- Takes a gearmotor's torque to the gear on a lift screw, inside a sealed chamber.
- Datum: the motor's face, on its axis.
- Shaft: 6 mm, 14 mm long, with a flat 0.5 mm deep that starts 2.5 mm out.
- A 3 mm plate covers the motor's face, but for a 12 mm hole round the shaft, which takes the motor's pilot. Three screw heads, 3.8 mm wide on an 8.5 mm radius, rise to 5 mm. Two more, 5.5 mm wide and 15.6 mm from the axis, rise to 6 mm.
- The driven gear has 30 teeth of module 0.8, 20 degrees, and lies 24 mm away. Its teeth span 8 to 14 mm. The ratio is 1:1.
- The chamber's wall is 13.3 mm from the axis.
- Peak torque 0.92 N m at 240 rpm, reversing.
- 150 per year.

At 1:1 and 24 mm the pinion has 30 teeth of module 0.8. Its 25.6 mm tip diameter passes the chamber's wall by 0.5 mm.

The screw heads decide the rest of the shape. The teeth start at 8 mm, 2 mm above the tallest head. Below them a 12 mm hub fits inside the ring of motor screws with 0.6 mm to spare. The hub also has room for an M3 set screw 5.5 mm from the motor's face, which bears on the shaft's flat. The wall is 3 mm there, enough for a screw of that length.

The hub starts at 3.4 mm, which gives it a running gap of 0.4 mm. It is as wide as the plate's hole, so if it started at 3 mm, flush with the plate, its rim could rub on the hole's edge. The gap still leaves 0.6 mm of metal beside the set screw's thread. The pinion is fitted with its toothed end flush with the shaft's end, at 14 mm, which sets the gap.

The tooth load is 0.92 N m / 12 mm = 77 N. Over 6 mm of width the root sees about 45 MPa, so 42CrMo4 has ample strength. The blank is turned with its 6.02 mm bore, then hobbed.

The model, in CadQuery:

```python
"""Lift pinion."""

from math import acos, cos, pi, radians, sin, tan
import cadquery as cq

PLAY = 0.04  # running and slip fits; half of it is added to this bore

LIFT_MOTOR = dict(shaft=6)
LIFT_MODULE, LIFT_TEETH, LIFT_GEAR_W, LIFT_GEAR_AT, LIFT_HUB_D, LIFT_SET_AT = 0.8, 30, 6, 8, 12, 5.5
PLATE_T = 3


def involute(module, teeth, radius):
    """Half the angle of a tooth at that radius, less backlash."""
    pitch, angle = module * teeth / 2, radians(20)
    roll = acos(min(pitch * cos(angle) / radius, 1))
    return (pi * module / 2 - backlash(module)) / (2 * pitch) + tan(angle) - angle - tan(roll) + roll


def backlash(module):
    return round(0.08 * module, 2)


def toothed(blank, module, teeth, start, width):
    """Cuts involute teeth in a blank; one tooth stands on +x."""
    pitch = module * teeth / 2
    root, tip = pitch - 1.25 * module, pitch + 1.1 * module
    base = max(pitch * cos(radians(20)), root + 0.1 * module)
    gap = lambda r: pi / teeth - involute(module, teeth, r)
    flank = [(r * cos(gap(r)), r * sin(gap(r))) for r in (root, base, pitch, tip)]
    other = [(u, -v) for u, v in flank]
    space = (
        cq.Workplane("XY", origin=(0, 0, start))
        .moveTo(*flank[0])
        .lineTo(*flank[1])
        .threePointArc(flank[2], flank[3])
        .lineTo(tip + module, 0)
        .lineTo(*other[3])
        .threePointArc(other[2], other[1])
        .lineTo(*other[0])
        .close()
        .extrude(width)
        .val()
    )
    spaces = (
        cq.Workplane("XY")
        .polarArray(0, 180 / teeth, 360, teeth)
        .eachpoint(lambda loc: space.moved(loc))
    )
    return blank.cut(spaces)


module = LIFT_MODULE
teeth = LIFT_TEETH
bore = LIFT_MOTOR["shaft"]
hub = LIFT_HUB_D
start = PLATE_T + 0.4  # the hub runs clear of the plate
screw_at = LIFT_SET_AT
teeth_at = LIFT_GEAR_AT
width = LIFT_GEAR_W
screw = 3

blank = (
    cq.Workplane("XY", origin=(0, 0, teeth_at))
    .circle(module * (teeth + 2) / 2)
    .extrude(width)
    .edges("%CIRCLE")
    .chamfer(0.3)
)

part = (
    toothed(blank, module, teeth, teeth_at, width)
    .union(cq.Workplane("XY", origin=(0, 0, start)).circle(hub / 2).extrude(teeth_at - start))
    .faces("<Z")
    .workplane(origin=(0, 0, start))
    .hole(bore + PLAY / 2)
    .faces("<Z")
    .edges(cq.selectors.RadiusNthSelector(0))
    .chamfer(0.3)
)

result = part.cut(cq.Workplane("YZ", origin=(0, 0, screw_at)).circle(screw / 2).extrude(hub))
```
